Gear case at one end of a robot vacuum's brush roller. Datum: roller axis and the outside of the roller housing's end wall; u runs toward the motor, v to the left of u seen from outside.

- Output gear: 24 mm across, at u = 0; its 9 mm nylon journal passes through the wall to the roller, and narrows that way by 0.6° a side.
- Middle gear: 33.2 mm across, at u = 19.2, on a 3 mm steel pin.
- Motor: at u = 39, 27.7 mm across, on the roller's side; 10 mm boss 2 mm high, two M2.5 holes 8 mm either side.
- Housing: a round-ended notch 13.8 mm wide on the roller axis, and a screw hole at u 27, v 18.9, the face round it 0.3 mm inside the datum.
- Lid: 1.6 mm thick, with two ears 6.8 mm wide that step 2 mm down, at that hole and at u 36, v -15.2.
- Room outward, lid included: 13.1 mm, but 12.7 mm in the chassis opening, 29 mm across on the roller axis, where the case's end shows.
- 1,300 rpm, 0.1 N m peak, dusty. 100,000 yearly.

The journal turns in the case for the robot's whole life, so I choose acetal: nylon runs on it without a separate bush. A 13.6 mm spigot sits in the housing's notch and centres the case on the roller. Together with the 1.6 mm floor it makes a bore 5.1 mm long. The bore tapers one way with the journal, from 9.18 mm at the floor's inner face to 9.07 mm at the spigot's end, so all 5.1 mm bear, and one mould pin draws it. If it opened toward both ends from where spigot and floor meet, the journal, which narrows toward the roller, would bear on the floor's 1.6 mm only and run clear of the spigot's 3.5 mm.

The wall follows the three gears: radii of 14.2, 19 and 14 mm, 1.7 mm thick at the floor. That leaves 0.5 mm round the output gear and 0.7 mm round the middle one. At 10.8 mm deep plus the lid, the case takes 12.4 of the 13.1 mm, and clears the chassis opening by 0.3 mm.

The motor bolts to a 1.5 mm pad with a 10.1 mm hole for its boss. A raised seat grips the gear pin over 3.2 mm.

Notches 7.2 mm wide and 2 mm deep take the lid's ears. One screw lug is bored through to the housing; the other holds the lid alone.

The model, in CadQuery:

```python
"""Drive case."""

import math
import cadquery as cq

SIDES = (1, -1)
DRAFT = 0.6
TIGHT = 0.04
SMALL_PILOT = 1.7
SMALL_CLEAR = 2.4
THIN = 1.6
MODULE = 0.6
MOTOR_SCREW_R = 8
DRIVE_DEPTH = 10.8
DRIVE_END_R = 14.2
ROLLER_MODULE, ROLLER_TEETH = 0.8, (12, 54, 20, 28)  # motor pinion, its wheel, second pinion, output
DRIVE_MID = ROLLER_MODULE * (ROLLER_TEETH[2] + ROLLER_TEETH[3]) / 2
DRIVE_L = DRIVE_MID + MODULE * (ROLLER_TEETH[0] + ROLLER_TEETH[1]) / 2
DRIVE_LUGS, MOTOR_PAD, LUG_PAD = [(27, 18.9), (36, -15.2)], 1.5, 0.3
DRIVE_SINK = 2
DRIVE_EAR_W = 6.8
DRIVE_EAR_L = 6
DRIVE_EAR_ANGLE = 110
DRIVE_EAR_PLAY = 0.2
DRIVE_LUG_Z = DRIVE_DEPTH - DRIVE_SINK


def polar(r, angle, centre=(0, 0)):
    return centre[0] + r * math.cos(math.radians(angle)), centre[1] + r * math.sin(math.radians(angle))


def drafted(d, z0, z1, centre=(0, 0), angle=DRAFT):
    """A disc drawn out from z0, where it has its size, to z1; its side leans in by the angle."""
    height = abs(z1 - z0)
    end_r = d / 2 - height * math.tan(math.radians(angle))
    cone = cq.Solid.makeCone(d / 2, end_r, height, cq.Vector(*centre, z0), cq.Vector(0, 0, z1 - z0))
    return cq.Workplane(obj=cone)


def flared(d, z0, z1, centre=(0, 0), angle=DRAFT):
    """The same, but widening from z0 to z1."""
    return drafted(d, z0, z1, centre, -angle)


def straight(d, z0, z1, *centres):
    """The same without draft, for low walls, pin holes and seats."""
    return cq.Workplane("XY", origin=(0, 0, z0)).pushPoints(centres).circle(d / 2).extrude(z1 - z0)


def pocket(d, floor, z1, r, centre=(0, 0)):
    """A disc that widens from its floor to z1, with the floor's edge rounded."""
    return flared(d, floor, z1, centre).faces("<Z").edges().fillet(r)


DRIVE_OUTLINE = [(0, DRIVE_END_R), (DRIVE_MID, 19), (DRIVE_L, 14)]


def drive_ear(s, lug, grow=0):
    """A strip from one of the gear case's screws inward across its wall."""
    width = DRIVE_EAR_W + 2 * grow
    return (
        cq.Workplane("XY", origin=(*polar(DRIVE_EAR_L / 2, -s * DRIVE_EAR_ANGLE, lug), DRIVE_LUG_Z))
        .slot2D(DRIVE_EAR_L + width, width, -s * DRIVE_EAR_ANGLE)
        .extrude(DRIVE_DEPTH + 1 - DRIVE_LUG_Z, taper=-DRAFT)
    )


DRIVE_MOTOR_SCREWS = [(DRIVE_L, s * MOTOR_SCREW_R) for s in SIDES]
CLUSTER_PIN_Z = 1
CLUSTER_SEAT = 4.2


def make_drive_case():
    """The roller's gear case; its round end shows in the chassis opening."""
    case = drafted(2 * DRIVE_END_R, 0, DRIVE_DEPTH)
    for u, r in DRIVE_OUTLINE[1:]:
        case = case.union(drafted(2 * r, 0, DRIVE_DEPTH, (u, 0)))
    for lug in DRIVE_LUGS:
        case = case.union(drafted(6, 0, DRIVE_DEPTH, lug))
    for u, r in DRIVE_OUTLINE:
        case = case.cut(pocket(2 * (r - 1.7), THIN, DRIVE_DEPTH + 1, THIN / 2, (u, 0)))
    for s, lug in zip(SIDES, DRIVE_LUGS):
        case = case.cut(drive_ear(s, lug, DRIVE_EAR_PLAY))  # notches for the lid's ears
    return (
        case.union(straight(24, -MOTOR_PAD, 0, (DRIVE_L, 0)))
        .union(straight(4, -LUG_PAD, 0, DRIVE_LUGS[0]))
        .union(drafted(13.6, 0, -3.5))
        .union(drafted(6.4, 1, CLUSTER_SEAT, (DRIVE_MID, 0)))
        .cut(straight(3 - TIGHT, CLUSTER_PIN_Z, CLUSTER_SEAT + 1, (DRIVE_MID, 0)))
        .cut(straight(10.1, -4, 3, (DRIVE_L, 0)))
        .cut(straight(2.8, -4, 3, *DRIVE_MOTOR_SCREWS))
        .cut(drafted(9.21, 3, -4))  # the bore narrows toward the roller, as its journal does
        .cut(flared(SMALL_CLEAR, -LUG_PAD, 12, DRIVE_LUGS[0]))
        .cut(drafted(SMALL_PILOT, DRIVE_LUG_Z, 2, DRIVE_LUGS[1]))
    )


result = make_drive_case()
```
